- Fixed half of a hinge. It holds the small hood over the lamp window of a textile machine.
- Datum: left end of the hinge pin's shank, on its axis. The shank is 3 mm thick and 58 mm long. Beyond it the pin is peened over at both ends once the hinge is together, to heads 4 mm wide and 0.8 mm high.
- The hood's own curls take 8.2 to 21.8 mm and 35.7 to 49.3 mm along the pin. They grip it, so that the hood stays where it is put.
- The cover offers a flat seat facing down, 2.5 mm above the pin's axis. It reaches 14.5 mm behind the axis.
- M3 screws come from below, 4 and 52 mm along and 9.5 mm behind the axis. They also clamp a lamp reflector under this part.
- The hood swings 115 degrees by hand.
- Lint and oil mist; 300 a year.

The seat lies 2.5 mm above the axis and the pin's radius is 1.5 mm. Sheet of 1 mm fills the difference exactly, so the leaf runs straight off the top of its curls and needs no offset bend.

It is laser cut from stainless steel and curled. Bare stainless suits a pivot, where paint would be rubbed away.

Three knuckles fill the places that the hood leaves free: 0 to 8, 22 to 35.5 and 49.5 to 58 mm along the pin. That gives 0.2 mm of play beside each of the hood's curls. The outer two end flush with the pin's shank, so the peened ends hold the pin in this leaf. Each knuckle wraps 290 degrees round the pin.

The flat part ends 14 mm behind the axis, inside the seat, and has two 3.4 mm holes for the screws.

The model, in CadQuery:

```python
"""Window leaf. The x axis is the pin's axis, and the left end of the pin's shank lies at x = -54; y points to the rear and z up."""

from math import cos, radians, sin
import cadquery as cq

HOOD_AT = (0.5, 207)
LEAF_T = 1
CURL = 290
HOOD_KNUCKLES = [-54, -46, -32, -18.5, -4.5, 4]
HOOD_SCREWS = [(-50, 10), (-2, 10)]


def polar(r, angle):
    return r * cos(radians(angle)), r * sin(radians(angle))


def knuckle(start, end, pin, t):
    """A curl round the x axis, with the tab that joins it to the leaf."""
    r = pin / 2
    middle, tip = 90 + CURL / 2, 90 + CURL
    return (
        cq.Workplane("YZ", origin=(start, 0, 0))
        .moveTo(3, r)
        .lineTo(0, r)
        .threePointArc(polar(r, middle), polar(r, tip))
        .lineTo(*polar(r + t, tip))
        .threePointArc(polar(r + t, middle), (0, r + t))
        .lineTo(3, r + t)
        .close()
        .extrude(end - start)
    )


def make_window_leaf():
    k = HOOD_KNUCKLES
    spans = list(zip(k[::2], k[1::2]))
    leaf = cq.Workplane("XY", origin=(k[0], 3, 1.5)).box(k[-1] - k[0], 11, LEAF_T, centered=False)
    for start, end in spans:
        leaf = leaf.union(knuckle(start, end, 3, LEAF_T))
    screws = (
        cq.Workplane("XY")
        .pushPoints([(x, y - HOOD_AT[0]) for x, y in HOOD_SCREWS])
        .circle(3.4 / 2)
        .extrude(10)
    )
    return leaf.cut(screws)


result = make_window_leaf()
```
